Four of these carry current from a main cable to a branch, biting through the insulation of both. They work in facing pairs. Datum: x is the clamping direction, with the facing blade mirrored about x 16.

- Main cable centred at z -14, branch at z 13.5.
- Plastic grooves bottom at x 9.5 (main) and 10.4 (branch); the plastic's face is x 13.5 and its back x 0. The blade is moulded in.
- Rubber fills the grooves to x 14.4 and 15.3 at their centres and should stand higher than all the teeth; a 2.2 mm square well in it holds grease on each middle tooth.
- Insulation 1 to 1.8 mm; conductors 4.7 to 12 mm and 2.3 to 8.5 mm, aluminium or copper.
- A 2.3 mm core must not be cut through.
- Force at each end 1.9 kN; jaws tilt up to 17.5°.
- 37.5 A continuous, 1.1 kA for one second.
- 1,200,000 a year.

At 1.2 million a year, a flat blank from a die is the natural form. Chromium-zirconium copper conducts well and is hard enough for teeth; tin keeps it from reacting with aluminium.

The bridge is 1.5 mm thick and at least 7.7 mm deep: 11.6 mm2, or 3.2 A/mm2. Points stand 4 mm above the grooves, 0.9 mm below the rubber's surface. Each middle tooth has two points 1.2 mm apart, which cradle a thin core. Gullets beside it are 2 mm deep, more than the thickest insulation, and 1.2 mm wide, 0.8 of the strip, for the punch's sake.

The main's side teeth are wedges with sloped backs, braced against the round conductor. The branch's have 1.6 mm flat tops that meet the facing blade while the points are still on average 1.1 to 1.4 mm apart, depending on the tilt, which spares the 2.3 mm core. The outer top leans 8° for the tilt.

With all teeth bearing, the main comb carries about 240 MPa at its gullets. Thin cores load the middle tooth harder; that needs a test.

The part in build123d (millimetres):

```python
"""Blade, drawn flat: the brief's z runs along Y here, and the thickness along Z."""

from math import radians, tan
from build123d import *

CABLE_Z = 13.5
MAIN = (-14, 7.5, 9.5)  # groove: z, radius, x of its bottom
BRANCH = (CABLE_Z, 6, 10.4)
BLADE_T = 1.5
BLADE_BACK = 3
TOOTH_PROUD, TOOTH_H, TOOTH_TIP, FLANK = 4, 2.8, 0.2, 0.2
GULLET, GULLET_H = 1.2, 2  # wide enough for the die, deep enough for the thickest insulation
POINT_PITCH, NOTCH = 1.2, 0.7  # the middle tooth has two points; a thin core is pressed into the notch between them
RISE = 0.55  # of the side teeth: those of the branch butt with the points 1.1 to 1.4 apart, which spares a 4 mm2 core
SIDE_TEETH = {MAIN: (TOOTH_TIP, 0), BRANCH: (1.6, 8)}  # width of their tops; lean of the outer one, for the rock
TOOTH_BACK = {MAIN: 2, BRANCH: 0.5}  # run of a side tooth's outer flank, which braces it against the round core


def comb(groove):
    """Corners of the teeth in one groove: a middle tooth with two points, between two side teeth."""
    (z, _, bottom), (land, lean) = groove, SIDE_TEETH[groove]
    tip, point = bottom + TOOTH_PROUD, (POINT_PITCH + TOOTH_TIP) / 2
    root, floor, side = tip - TOOTH_H, tip - GULLET_H, point + FLANK + GULLET
    corners, slope = [], tan(radians(lean))
    for way, fall in ((-1, 0), (1, slope)):
        top = [(tip + RISE + side * slope / 2 - at * fall, at) for at in (side, side + land)]
        half = [(tip - NOTCH, TOOTH_TIP / 2), (tip, point - TOOTH_TIP), (tip, point), (floor, point + FLANK), (floor, side),
                *top, (root, side + land + TOOTH_BACK[groove])]
        corners += [(x, z + way * at) for x, at in half[::way]]
    return corners


def blade_outline():
    """Corners of a blade in the flat: a bridge with a comb at each end."""
    front = comb(MAIN) + comb(BRANCH)
    return [(BLADE_BACK, front[0][1]), *front, (BLADE_BACK, front[-1][1])]


with BuildPart() as blade:
    with BuildSketch() as flat:
        Polygon(*blade_outline(), align=None)
        fillet(flat.vertices().group_by(Axis.X)[0], BLADE_T)
    extrude(amount=BLADE_T / 2, both=True)

result = blade.part
```
